We need the block that carries a gearbox's input shaft and slides to set the gear backlash. Datum: input axis, joint with the motor adapter at z 0, housing above. All in mm.
- Housing: face at z 20; pocket 40 wide, 6.5 deep, y -19.8 to 2.5, corner radius 4; M4 threads, 7.7 deep, at (±16,-24.5), (±24.5,8). The block slides 1.5 toward -y and 0.5 toward +y.
- Two bearings, 37 outside, z 0.5 to 18.5; a 27 nut turns above them.
- Threaded ring M39 x 1, z -4 to 0.5, clamps them with 2.6 kN.
- Adapter: 60 square, 43 register bore; M4 x 20 screws at (±24.5,±16.5) enter 6.5; 3 mm pin at (-24.5,24.5).
- Cables come down a 33 bore centred at y 44.

The pinion pushes sideways with 350 N at z 27. Oily inside, dry workshop outside. Make 1,200 a year.

The bearings' seat must stay square to the housing while the block moves, so seat, spigot and tenon belong to one piece. It is 6061-T6, milled; the M39 thread is cut on a lathe, and the seats are masked for anodising.

The body is 60 mm square and 20 mm thick. A tenon 39.96 mm wide and 6 mm high runs in the pocket with 0.04 mm of play. Its 4.5 mm corners clear the pocket's 4 mm ones. The four fixing screws stand in slots 4.6 mm wide and 6 mm long, which give the 2 mm of travel.

The bearings go in from below against a lip around a 28 mm throat, which also clears the nut. A 42.96 mm spigot, 5 mm long, centres the adapter outside and holds the clamping thread inside, with 2 mm of wall between.

The block's edge stands 2.5 mm into the line of the cable bore, so its top is cut to a 45° ramp there.

CAD program (FreeCAD, mm):

```python
"""Bearing block. Origin: the input axis at the joint with the adapter.

MOUNT_Z, PAIR_Z and PAIR_BOTTOM count from the adapter's motor face, ADAPTER_H below the origin.
"""

import math

import FreeCAD as App
import Part
from FreeCAD import Vector

OFFSET = 44  # between the cable bore's axis and the input axis
ADAPTER_H = 22
BLOCK_H = 20
MOUNT_Z = ADAPTER_H + BLOCK_H  # the housing's mounting face
BORE = 33
EDGE = 0.3  # edge break
MOUTH = 0.2  # chamfer of small holes
PITCH = {2.5: 0.45, 3: 0.5, 4: 0.7}
CORE = {2.5: 2.05, 3: 2.5, 4: 3.3}
DRILL_POINT = 140
RUN_OUT = 1.75  # pitches of core hole under a blind thread
FINE_PITCH = 1  # of the lock nut and the bearing retainer
PIN_D, PIN_TIGHT = 3, 0.02  # ISO 2338, pressed into reamed holes
CLOCK_PIN_L = 8
ADAPTER_PIN_AT = (-24.5, 24.5)
CORNER_R = 5
BLOCK = 60
RAMP = BORE / 2 - (OFFSET - BLOCK / 2)  # leads cables from the bore past the block's top edge at 45 degrees
TENON_W, TENON_BACK, TENON_FRONT, TENON_H, TENON_R = 40, -18, 2, 6, 4.5  # guides the backlash setting
TENON_PLAY, MESH_TRAVEL, MESH_SPARE = 0.04, 1.5, 0.3  # the block slides from clear of the wheel into mesh, with some to spare
MESH_CLOSE = 0.5  # it can go so much further in, for the ground flanks and the pieces' tolerances
THROAT_D = 28  # round the lock nut
STACK_SCREW_M = 4
STACK_THREAD = 7.7
BLOCK_SCREWS = [(-16, -24.5), (16, -24.5), (-24.5, 8), (24.5, 8)]
BLOCK_SLOT_W, BLOCK_SLOT_L = STACK_SCREW_M + 2 * MESH_SPARE, MESH_TRAVEL + MESH_CLOSE - 2 * MESH_SPARE  # the screws hold the block while it slides
BLOCK_SLOTS = [(x, y + (MESH_TRAVEL - MESH_CLOSE) / 2) for x, y in BLOCK_SCREWS]
BLOCK_HEAD_W, BLOCK_HEAD_H = 8.4, 7
ADAPTER_SCREWS = [(x, y) for x in (-24.5, 24.5) for y in (-16.5, 16.5)]
SPIGOT_D, SPIGOT_H, SPIGOT_PLAY = 43, 5, 0.04
LIP = 1.5  # shoulder over the upper bearing
BEARING_OD = 37
BEARING_W = 9
PAIR_Z = MOUNT_Z - LIP - BEARING_W  # where the two bearings meet
PAIR_BOTTOM = PAIR_Z - BEARING_W
RETAINER_M = 39
RETAINER_SPARE = 0.7
THREAD_RELIEF_W = 1.5 * FINE_PITCH
RETAINER_RELIEF_D = RETAINER_M + 0.3


def point_length(d):
    return d / 2 / math.tan(math.radians(DRILL_POINT / 2))


def hole_shape(*steps, mouth=EDGE, point=True):
    """A hole from z = 0 down, in steps of (diameter, depth), with a chamfered mouth and the drill's point."""
    first, last = steps[0], steps[-1]
    outline, top = [(0, 0), (first[0] / 2 + mouth, 0)], mouth
    for d, depth in steps:
        outline += [(d / 2, -top), (d / 2, -depth)]
        top = depth
    outline.append((0, -last[1] - point * point_length(last[0])))
    outline.append(outline[0])
    profile = Part.Face(Part.makePolygon([Vector(x, 0, z) for x, z in outline]))
    return profile.revolve(Vector(0, 0, 0), Vector(0, 0, 1), 360)


def tapped(m, depth):
    return hole_shape((m, depth), (CORE[m], depth + RUN_OUT * PITCH[m]), mouth=MOUTH)


def pin_seat():
    """Reamed as deep as half a clocking pin, which stops on the step."""
    return hole_shape((PIN_D - PIN_TIGHT, CLOCK_PIN_L / 2), (PIN_D - 0.2, CLOCK_PIN_L / 2 + 0.6))


def through(d, depth):
    return hole_shape((d, depth), point=False)


def rounded_box(width, length, height, radius, corner):
    """A box with rounded upright edges."""
    box = Part.makeBox(width, length, height, corner)
    return box.makeFillet(radius, [e for e in box.Edges if e.BoundBox.ZLength > height / 2])


def break_edges(shape, *levels):
    """Chamfers the edges that lie at the given heights."""
    edges = [e for e in shape.Edges if any(abs(e.CenterOfMass.z - z) < 0.001 for z in levels)]
    return shape.makeChamfer(EDGE, edges)


def slot(x, y, width, depth):
    """A slot along y, from z = 0 up."""
    r, h = width / 2, BLOCK_SLOT_L / 2
    a, b = Vector(x + r, y - h, 0), Vector(x + r, y + h, 0)
    c, d = Vector(x - r, y + h, 0), Vector(x - r, y - h, 0)
    outline = Part.Wire([
        Part.LineSegment(a, b).toShape(),
        Part.Arc(b, Vector(x, y + h + r, 0), c).toShape(),
        Part.LineSegment(c, d).toShape(),
        Part.Arc(d, Vector(x, y - h - r, 0), a).toShape(),
    ])
    return Part.Face(outline).extrude(Vector(0, 0, depth))


FLIP = App.Rotation(Vector(1, 0, 0), 180)
SEAT_START = PAIR_BOTTOM + RETAINER_SPARE - ADAPTER_H
RETAINER_THREAD_END = SEAT_START - THREAD_RELIEF_W


def flipped(hole, x, y, z):
    """The hole going up from the given point."""
    return hole.transformed(App.Placement(Vector(x, y, z), FLIP).toMatrix())


block = rounded_box(BLOCK, BLOCK, BLOCK_H, CORNER_R, Vector(-BLOCK / 2, -BLOCK / 2, 0))
block = break_edges(block, 0, BLOCK_H)
tenon_w = TENON_W - TENON_PLAY
tenon = rounded_box(tenon_w, TENON_FRONT - TENON_BACK, TENON_H, TENON_R, Vector(-tenon_w / 2, TENON_BACK, BLOCK_H))
tenon = break_edges(tenon, BLOCK_H + TENON_H)
spigot = Part.makeCylinder((SPIGOT_D - SPIGOT_PLAY) / 2, SPIGOT_H, Vector(0, 0, -SPIGOT_H))
spigot = break_edges(spigot, -SPIGOT_H)
block = block.fuse(tenon).fuse(spigot).removeSplitter()

# the retainer's thread and its relief, the bearings' seat, and the throat
cutters = [
    Part.makeCylinder(RETAINER_RELIEF_D / 2, THREAD_RELIEF_W, Vector(0, 0, RETAINER_THREAD_END)),
    Part.makeCylinder(THROAT_D / 2, BLOCK_H + TENON_H),
    flipped(hole_shape((RETAINER_M, SPIGOT_H + RETAINER_THREAD_END), mouth=MOUTH, point=False), 0, 0, -SPIGOT_H),
    flipped(through(BEARING_OD, BLOCK_H - LIP - SEAT_START), 0, 0, SEAT_START),
]
cutters.append(Part.makeCone(BORE / 2 - RAMP - EDGE, BORE / 2, RAMP + EDGE, Vector(0, OFFSET, BLOCK_H - RAMP - EDGE)))
for width, depth in ((BLOCK_HEAD_W, BLOCK_HEAD_H), (BLOCK_SLOT_W, BLOCK_H)):
    cutters += [slot(x, y, width, depth) for x, y in BLOCK_SLOTS]
cutters += [flipped(tapped(STACK_SCREW_M, STACK_THREAD), x, y, 0) for x, y in ADAPTER_SCREWS]
cutters.append(flipped(pin_seat(), *ADAPTER_PIN_AT, 0))
for cutter in cutters:
    block = block.cut(cutter)

result = block.removeSplitter()
Part.show(result)
```
